An underwater vehicle has a tool connector in its belly. When no tool is fitted, a cap must keep the contacts dry, and it also serves as a foot when the vehicle stands on the ground.

- Datum: the underside of the connector's flange, 20 mm across. Below it hangs a male thread, M14 × 1, 8 mm long.
- The flange sits in a well 21 mm across, which ends up to 7 mm below the datum. Below that there is free room.
- The ground plane is 20 mm below the datum.
- Outside pressure: 1.5 MPa at test, in fresh and salt water.
- Standing load: up to 54 N, on grit and concrete.
- It is turned with the operator's pin spanner, two 2.5 mm pins 14 mm apart.
- 1,500 a year.

Salt water, grit and a spanner decide the material: stainless 316, turned from bar and passivated. A plated or anodised foot would lose its skin on concrete.

The body is 20 mm across and passes the 21 mm well. The bore takes the M14 × 1 thread and runs 2 mm deeper than the connector's nose, so the rim closes on the flange before the nose bottoms. In that rim a recess 18 mm across and 1.15 deep holds a 14 × 1.5 O-ring, squeezed by 23 per cent.

The cap is 20 mm high, which puts its face on the ground plane. A 23 mm brim below the well gives fingers a hold. The two spanner holes are blind, 2 mm deep, and about 4.6 mm of metal stays between their points and the cavity. A floor that thick barely notices 1.5 MPa. The holes are 2.7 mm across, because at 2.5 mm, the size of the spanner's own pins, they would leave no play for them to go in.

The model, in build123d:

```python
"""Port cap."""

import math
from build123d import *

SIDES = (1, -1)
HULL_ROWS = [(-8, 18, -20, -2, 2.4, 2.4, -11, 0.3, 0), (-3, 35, -30, 8, 2.4, 2.4, -10, 0.35, 0), (5, 49, -38, 16, 2.3, 2.4, -8, 0.38, 0), (20, 67, -47, 24, 2, 2.4, -3, 0.38, 0),
             (38, 81, -54, 31, 1.9, 2.4, 0, 0.38, 0.5), (80, 102, -61, 44, 1.8, 2.4, 0, 0.33, 1.5), (120, 114, -64, 51, 1.8, 2.4, 0, 0.31, 2), (170, 120, -64, 54, 1.8, 2.4, 0, 0.3, 2),
             (220, 117, -62, 52, 1.8, 2.4, 0, 0.29, 2), (270, 102, -57, 45, 1.8, 2.4, 0, 0.28, 1.5), (308, 83, -46, 37, 1.9, 2.3, 0, 0.28, 1), (342, 58, -32, 26, 2, 2.2, 0, 0.3, 0),
             (362, 36, -21, 17, 2, 2.1, 0, 0.3, 0), (375, 16, -12, 12, 2, 2, 0, 0.3, 0)]
KEEL = -min(r[2] for r in HULL_ROWS)
PORT_SEAT = -41
FACE_GROOVE = (2, 1.15)
TOOL_THREAD = 14
TOOL_NOSE = 8
TOOL_FLANGE = 20
SPANNER_PITCH, SPANNER_PIN = 14, 2.5  # the spanner's pins: distance apart and diameter


def tan(degrees):
    return math.tan(math.radians(degrees))


def outline(points, plane=Plane.XY):
    """A face through points (u, v); a point (u, v, radius) is reached by an arc, clockwise if the radius is positive."""
    edges = []
    for a, b in zip(points, [*points[1:], points[0]]):
        p, q = Vector(*a[:2]), Vector(*b[:2])
        if len(b) == 3:
            half = (q - p).length / 2
            bulge = math.copysign(abs(b[2]) - math.sqrt(max(b[2] ** 2 - half**2, 0)), b[2])
            edges.append(Edge.make_three_point_arc(p, (p + q) / 2 + Vector(p.Y - q.Y, q.X - p.X).normalized() * bulge, q))
        elif (q - p).length > 1e-9:
            edges.append(Edge.make_line(p, q))
    return plane * Face(Wire(edges))


def half_section(points):
    """The half section of a round piece, from points (radius, z)."""
    return outline(points, Plane.XZ)


def drilled(hole):
    """What a drill leaves: a hole {at, along, d, depth} to its full diameter's depth, with the drill's point. Threads are plain, at their major diameter."""
    r, major, deep = hole["d"] / 2, hole.get("tap", hole["d"]) / 2, hole["depth"]
    thread = [(major, -0.5), (major, hole["tap_depth"]), (r, hole["tap_depth"])] if "tap" in hole else [(r, -0.5)]
    return Plane(origin=hole["at"], z_dir=hole["along"]) * Solid.revolve(half_section([(0, -0.5), *thread, (r, deep), (0, deep + r / tan(59))]), 360, Axis.Z)


def hole(at, along, d, depth, **tapping):
    return {"at": tuple(at), "along": tuple(along), "d": d, "depth": depth, **tapping}


def turned(outside, inside):
    """The half section between an outer and an inner contour that start at the same end."""
    back = [(*a[:2], *(-r for r in b[2:])) for a, b in zip(inside, [*inside[1:], ()])]
    return half_section([*outside, *back[::-1]])


def spanner_holes(contours):
    """Blind, in a cap's outer face, with play for the spanner's pins."""
    return [hole((s * SPANNER_PITCH / 2, 0, contours[0][-1][1]), (0, 0, 1), SPANNER_PIN + 0.2, 2) for s in SIDES]


def port_cap_contours():
    """Z runs up from the rim that bears on the port's flange; an O-ring in the rim keeps the contacts dry."""
    foot, r, bore = -PORT_SEAT + 3 - KEEL, TOOL_FLANGE / 2, TOOL_THREAD / 2
    recess = [(bore + FACE_GROOVE[0], 0), (bore + FACE_GROOVE[0], -FACE_GROOVE[1]), (bore, -FACE_GROOVE[1])]
    outside = [(r - 0.2, 0), (r, -0.2), (r, foot + 2.5), (r + 1.5, foot + 2.5), (r + 1.5, foot + 0.5), (r + 1, foot)]
    return outside, [*recess, (bore, -TOOL_NOSE - 2), (bore - 0.5, -TOOL_NOSE - 2), (bore - 0.5, -TOOL_NOSE - 4.5), (0, -TOOL_NOSE - 4.5 - (bore - 0.5) / tan(70)), (0, foot)]


with BuildPart() as cap:
    revolve(turned(*port_cap_contours()), Axis.Z)
    add([drilled(h) for h in spanner_holes(port_cap_contours())], mode=Mode.SUBTRACT)

result = cap.part
```
